Between a powered hip and the right thigh tube of a walking frame sits a link end that passes on load and four wires; we need ten a year. Taking the coupling pin's axis and the outer face as datum, it holds a 50 mm socket (three M6 screws on 37 mm, one of them straight to the rear, and three 6 mm dowels on 42 mm, midway between the screws); a 50 × 32 mm connector board, its lower edge cut back to a 28 mm radius about the pin, centred 39 mm from the pin, upward and 25° to the rear, its contact side 3.5 mm inboard, floating 1 mm each way with a 33 × 18 mm frame that faces out; an inner cover with four M2.5 screws at ±20 and ±10.5 mm about the board's centre; and a tube of 46 × 11 mm bore, centred 6 mm inboard, which starts 32 mm below the pin and has two M6 screws 20 mm further down at ±15 mm. It carries 110 N m in the plane of walking, or 1,080 N acting 74 mm inboard of the outer face.

Load goes down from the socket and the connector lies above it, so the plate can be hollowed there without weakening the load path. I mill it from 7075-T6 plate, 12 mm thick, from both faces.

7075 cracks when fusion welded, so the tube joint is a tongue, 45.8 × 10.8 mm and 36 long, bonded and screwed. The 0.1 mm of play a side holds the epoxy. Round reliefs at its root let the tube's end seat square. There 1,080 N × 68 mm bends about 660 mm³ of section: 111 MPa.

The board's pocket is 9 mm deep and leaves a 3 mm web with a window 1.2 mm larger than the frame on every side, so the board can float. A further 2.2 mm recess clears its solder joints. A wire channel, 7 × 7 mm, runs out through the tongue. The dowels press into blind, vented seats.

The model, in build123d:

```python
"""Right thigh head, drawn upside down: from the pin's axis at the outer face, x points to the rear, y down and z outward."""

import math
from build123d import *

HIP_CRANK = 25  # the hip's lower arm is cranked to the rear
PCB = 1.6
SOCKET_PCD = 37
KEY_PCD = 42
KEY_D = 6
KEY_SEAT = 9
VENT_D = 3.2
LINK_T, LINK_HALF, LINK_END, NECK_Y = 12, 28.5, 58.5, 32
PLUG_Y = -39
FLOAT = 2
BOARD_W, BOARD_H, BOARD_ARC, FLOAT_Z, FLOAT_GAP = 50, 32, 28, -5.1, 0.5
SOLDER_ROOM = 2.2  # depth of the pocket that keeps a link off its floating board's solder joints and supply copper
BOARD_HOLES = [(x, PLUG_Y + y) for y in (-10.5, 10.5) for x in (-20, 20)]
FRAME_W = 33
FRAME_H = 18
CHANNEL_X, CHANNEL_W, CHANNEL_Z = 2, 7, -5  # wire channel in the links
PROFILE_W, PROFILE_H, PROFILE_WALL, TONGUE_L = 50, 15, 2, 36
TONGUE_HOLES = [(x, NECK_Y + 20) for x in (-15, 15)]
PADS_Y = -51.4
CLEAR = {2.5: 2.9, 3: 3.4, 4: 4.5, 5: 5.5, 6: 6.6, 8: 9}
LIGHT_PRESS = 0.015
ON_BASE = (Align.CENTER, Align.CENTER, Align.MIN)


def polar(radius, angle):
    return radius * math.cos(math.radians(angle)), radius * math.sin(math.radians(angle))


def ring_of(diameter, count, start=0):
    return [polar(diameter / 2, start + 360 * k / count) for k in range(count)]


def both_sides(half):
    return half + [(-x, y) for x, y in reversed(half)]


def disc(diameter, *points, bore=0):
    with BuildSketch() as sketch:
        with Locations(*(points or [(0, 0)])):
            Circle(diameter / 2)
            if bore:
                Circle(bore / 2, mode=Mode.SUBTRACT)
    return sketch.sketch


def block(x0, x1, y0, y1, radius=0):
    with BuildSketch() as sketch:
        with Locations(((x0 + x1) / 2, (y0 + y1) / 2)):
            if radius:
                RectangleRounded(abs(x1 - x0), abs(y1 - y0), radius)
            else:
                Rectangle(abs(x1 - x0), abs(y1 - y0))
    return sketch.sketch


def shape(points, radius=0):
    clockwise = sum(a[0] * b[1] - b[0] * a[1] for a, b in zip(points, points[1:] + points[:1])) < 0
    with BuildSketch() as sketch:
        Polygon(*(points[::-1] if clockwise else points), align=None)
        if radius:
            fillet(sketch.vertices(), radius)
    return sketch.sketch


def slot(a, b, width):
    with BuildSketch() as sketch:
        SlotCenterPoint(((a[0] + b[0]) / 2, (a[1] + b[1]) / 2), b, width)
    return sketch.sketch


def blended(sketch, radius):
    """The outline with its inside corners rounded, as a cutter leaves them."""
    face = sketch.face()
    inside = [v for v in face.vertices() if sum(face.is_inside(Vector(v) + Vector(*polar(0.1, a + 1))) for a in range(0, 360, 10)) > 19]
    return Sketch([face.fillet_2d(radius, inside)]) if inside else sketch


def pad(sketch, start, end, on=Plane.XY, mode=Mode.ADD):
    extrude(on.offset(min(start, end)) * sketch, abs(end - start), dir=on.z_dir, mode=mode)


def pocket(sketch, start, end, on=Plane.XY):
    pad(sketch, start, end, on, Mode.SUBTRACT)


def drill(points, diameter, start, end, on=Plane.XY, sink=0):
    """Holes from start to end, with a 90 degree countersink or lead-in of diameter sink at the start."""
    mouth = on.offset(start) if end > start else Plane(on.offset(start).origin, on.x_dir, -on.z_dir)
    with Locations(mouth):
        with Locations(*[(x, y if end > start else -y) for x, y in points]):
            Cylinder(diameter / 2, abs(end - start), align=ON_BASE, mode=Mode.SUBTRACT)
            if sink:
                Cone(sink / 2, diameter / 2, (sink - diameter) / 2, align=ON_BASE, mode=Mode.SUBTRACT)


def countersunk(points, thread, start, end, on=Plane.XY):
    drill(points, CLEAR[thread], start, end, on, sink=2.24 * thread)  # ISO 10642


SOCKET_HOLES, KEY_HOLES = ring_of(SOCKET_PCD, 3), ring_of(KEY_PCD, 3, 60)


def cranked(side):
    """Where the connector of the hip's lower coupling lies, about its pin."""
    return Rot(0, 0, -HIP_CRANK * side)


def key_seats(points, face, back, on=Plane.XY):
    """Reamed holes with a floor to press the pins home on, and a vent through it."""
    drill(points, KEY_D - LIGHT_PRESS, face, face + math.copysign(KEY_SEAT, back - face), on, sink=KEY_D + 0.6)
    drill(points, VENT_D, face, back, on)


def board_outline(more=0):
    return block(-BOARD_W / 2 - more, BOARD_W / 2 + more, PLUG_Y - BOARD_H / 2 - more, PLUG_Y + BOARD_H / 2 + more, 5 + more) - disc(2 * (BOARD_ARC - more))


def frame_outline(more=0):
    return block(-FRAME_W / 2 - more, FRAME_W / 2 + more, PLUG_Y - FRAME_H / 2 - more, PLUG_Y + FRAME_H / 2 + more, 4.5 + more)


def link_cover_outline():
    return block(-LINK_HALF, LINK_HALF, -LINK_END, 20, 8) - block(-40, 40, 0, 40) + disc(2 * LINK_HALF)


def socket_seat():
    """Three screws hold the socket down, and three dowels in its notches take the torque."""
    countersunk(SOCKET_HOLES, 6, -LINK_T, 0)
    key_seats(KEY_HOLES, 0, -LINK_T)


def link_seat(crank, channel_to):
    """Pocket for the floating board, window for its frame, wire channel and holes for the socket."""
    plug, web = Plane(cranked(crank)), FLOAT_Z + PCB + FLOAT_GAP
    room = board_outline(FLOAT / 2 + 0.2)
    pocket(Sketch([room.face().fillet_2d(3.2, [v for v in room.vertices() if abs(math.hypot(v.X, v.Y) - BOARD_ARC + FLOAT / 2 + 0.2) < 0.01])]), -LINK_T, web, plug)
    pocket(frame_outline(FLOAT / 2 + 0.2), web, 0, plug)
    pocket(block(-FRAME_W / 2, FRAME_W / 2, PADS_Y - 4.4, PLUG_Y, 3.2), web, web + SOLDER_ROOM, plug)  # clears the solder joints
    drill(BOARD_HOLES, 2.5, web, 0, plug)
    pocket(slot((CHANNEL_X, -34), (CHANNEL_X, channel_to), CHANNEL_W), -LINK_T, CHANNEL_Z)
    pocket(block(-6.5, 7.5, -36, -24, 3.2), -LINK_T, CHANNEL_Z)  # the wires gather here
    socket_seat()


crank = -1

# 7075 cracks when it is fusion welded, so the ends have bonded and screwed tongues
half, inset = PROFILE_W / 2 - PROFILE_WALL - 0.1, (LINK_T - PROFILE_H) / 2 + PROFILE_WALL + 0.1
neck = shape(both_sides([(LINK_HALF, 0), (LINK_HALF, 22), (PROFILE_W / 2 + 1.2, NECK_Y)]))
with BuildPart() as end:
    pad(blended(cranked(crank) * link_cover_outline() + neck, 9), -LINK_T, 0)
    pad(shape(both_sides([(half, NECK_Y), (half, NECK_Y + TONGUE_L - 2), (half - 1, NECK_Y + TONGUE_L)])), inset - LINK_T, -inset)
    pocket(slot((half, NECK_Y + 3.2), (40, NECK_Y + 3.2), 6.4) + slot((-half, NECK_Y + 3.2), (-40, NECK_Y + 3.2), 6.4), -LINK_T, 0)  # corner reliefs
    link_seat(crank, NECK_Y + TONGUE_L + 5)
    drill(TONGUE_HOLES, 6, 0, -LINK_T)

result = end.part
```
